This piece joins a servo motor, a strain wave reducer and the column of a robot. We need 1,200 a year. Datum: the column's top face, z up, on the joint's axis.

Column: 96 mm bore, six M5 threads on a 122 mm circle from 30°, a 4 mm dowel at x 61 standing 5 mm proud. Stop sleeves begin 69.5 mm from the axis.

Motor, below: 50 mm pilot, four M4 on a 70 mm circle at 45°, corners 76 mm across, an oil seal on its shaft, face at z −1.

Reducer, above: 110 mm outside, seat at z 9.5, twelve M4 on a 102 mm circle from 15°. Its grease fills the room inside an 88 mm circle and must not leak past the motor.

The arm turns at z 17; its stop block hangs down to z 2 and passes 68 mm from the axis. A 3 mm gauge, held in the arm at x 61, must find the zero position here. Motor and reducer must share one axis within about 0.02 mm. Peak torque is 137 N m, tilting moment 120 N m.

Concentricity decides how this is made. The motor's 50 mm bore runs right through, so it is turned in the same chucking as the reducer's 110 mm seat.

The disc is 133 mm across, which clears the sleeves by 3 mm and the passing stop block by 1.5 mm, and 12 thick, which leaves 5 mm under the arm. The reducer sits 2.5 mm deep in it. Below, a 96 mm spigot enters the column, and an 80 mm pocket clears the motor's corners.

Only 10.5 mm of metal lies between motor and grease. The M4 threads are 6.6 deep and their drill ends 0.8 mm short of the grease side. That depth is enough in C45; aluminium would want about 8 mm, and the drill would break through. An O-ring groove round the motor's pilot closes the other path.

The M5 heads sink into 9 mm counterbores. A groove 3 wide and 2 deep runs from x 57 out through the rim and takes the gauge. Nickel plating protects it.

The part in CadQuery (millimetres):

```python
"""J1 flange."""

import math
import cadquery as cq

PITCH = {4: 0.7}
CLEAR = {5: 5.5}
PILOT_PLAY = 0.04
PRESS = 0.02  # how tight the dowel sits in the column, and its play in this flange
LEAD_IN = 0.5
DRILL_PAST = 2.5  # a blind hole's drill below its thread
DOWEL_D = 4
DOWEL_SUNK = 5
DOWEL_EASY = DOWEL_D + PRESS
DOWEL_DRILL = 3.8
DOWEL_DEPTH = DOWEL_SUNK + 1
COLLAR_R = 66.5
NOTCH_W = 3
NOTCH_L = 14
MARK_H = 2
SERVO_PILOT_D, SERVO_PCD, SERVO_HOLES = 50, 70, 4
REDUCER_OD, REDUCER_SCREW, REDUCER_PCD = 110, 4, 102
RING_SCREWS = 12
ORING_CORD = 1.5
ORING_GROOVE = (2.1, 1.2)
MOTOR_ORING = 54
MOTOR_GAP, REDUCER_SUNK = 10.5, 2.5  # from the motor's face to the reducer's seat; the seat below the flange's face
J1_FLANGE_T, J1_SPIGOT_D, J1_POCKET_D, J1_FLANGE_PCD, J1_CBORE = 12, 96, 80, 122, (9, 5.5)
SPIGOT_H, FLANGE_SCREWS = 4, 6


def tan(angle):
    return math.tan(math.radians(angle))


def turned(*profile):
    """A body of revolution about z through points (radius, z)."""
    return cq.Workplane("XZ").polyline(profile).close().revolve(360, (0, 0, 0), (0, 1, 0))


def tapped(d, depth):
    """A blind thread above z = 0, with its tap drill's end."""
    core, end = (d - PITCH[d]) / 2, depth + DRILL_PAST
    return turned((0, 0), (d / 2, 0), (d / 2, depth), (core, depth), (core, end), (0, end + core / tan(70)))


def reamed(d, depth, drill):
    """A blind reamed hole above z = 0, with its drill's end."""
    core, end = drill / 2, depth + 1
    return turned((0, 0), (d / 2, 0), (d / 2, depth), (core, depth), (core, end), (0, end + core / tan(70)))


J1_SEAT = J1_FLANGE_T - REDUCER_SUNK
J1_MOTOR_FACE = J1_SEAT - MOTOR_GAP
J1_MARK_X = REDUCER_OD / 2 + NOTCH_W + 0.5  # where the round end of the flange's zero mark is centred
MOTOR_THREAD = 6.6  # the motor's tapped holes end short of the grease room

# z = 0 lies on the casting, the motor hangs below, the reducer sits above.
# The motor's pilot runs through, so that it is bored with the reducer's seat.
pilot, fit, seat = SERVO_PILOT_D / 2, (J1_SPIGOT_D - PILOT_PLAY) / 2, REDUCER_OD / 2
flange = turned(
    (pilot, J1_MOTOR_FACE + LEAD_IN),
    (pilot + LEAD_IN, J1_MOTOR_FACE),
    (J1_POCKET_D / 2, J1_MOTOR_FACE),
    (J1_POCKET_D / 2, -SPIGOT_H),
    (fit - LEAD_IN, -SPIGOT_H),
    (fit, LEAD_IN - SPIGOT_H),
    (fit, 0),
    (COLLAR_R - LEAD_IN, 0),
    (COLLAR_R, LEAD_IN),
    (COLLAR_R, J1_FLANGE_T - LEAD_IN),
    (COLLAR_R - LEAD_IN, J1_FLANGE_T),
    (seat + LEAD_IN, J1_FLANGE_T),
    (seat, J1_FLANGE_T - LEAD_IN),
    (seat, J1_SEAT),
    (pilot, J1_SEAT),
)

# Flange screws
flange = (
    flange.faces(">Z")
    .workplane(origin=(0, 0, 0))
    .polarArray(J1_FLANGE_PCD / 2, 30, 360, FLANGE_SCREWS)
    .cboreHole(CLEAR[5], *J1_CBORE)
)

# Reducer screws
ring_holes = (
    cq.Workplane("XY")
    .polarArray(REDUCER_PCD / 2, 15, 360, RING_SCREWS)
    .circle(REDUCER_SCREW / 2)
    .extrude(MOTOR_GAP)
)
flange = flange.cut(ring_holes)

# Motor screws
thread = tapped(4, MOTOR_THREAD).val()
motor_holes = (
    cq.Workplane("XY", origin=(0, 0, J1_MOTOR_FACE))
    .polarArray(SERVO_PCD / 2, 45, 360, SERVO_HOLES)
    .eachpoint(lambda place: thread.moved(place), useLocalCoordinates=True)
)
flange = flange.cut(motor_holes)

# O-ring groove in the motor's face
groove_r, (groove_w, groove_depth) = (MOTOR_ORING + ORING_CORD) / 2, ORING_GROOVE
oring_groove = (
    cq.Workplane("XY", origin=(0, 0, J1_MOTOR_FACE))
    .circle(groove_r + groove_w / 2)
    .circle(groove_r - groove_w / 2)
    .extrude(groove_depth)
)
flange = flange.cut(oring_groove)

# Dowel
dowel_hole = reamed(DOWEL_EASY, DOWEL_DEPTH, DOWEL_DRILL).translate((J1_FLANGE_PCD / 2, 0, 0))
flange = flange.cut(dowel_hole)

# Zero mark: a groove in the flange's face, out through its rim
zero_mark = (
    cq.Workplane("XY", origin=(J1_MARK_X + NOTCH_L, 0, J1_FLANGE_T))
    .slot2D(2 * NOTCH_L + NOTCH_W, NOTCH_W)
    .extrude(-MARK_H)
)
flange = flange.cut(zero_mark)

result = flange
```
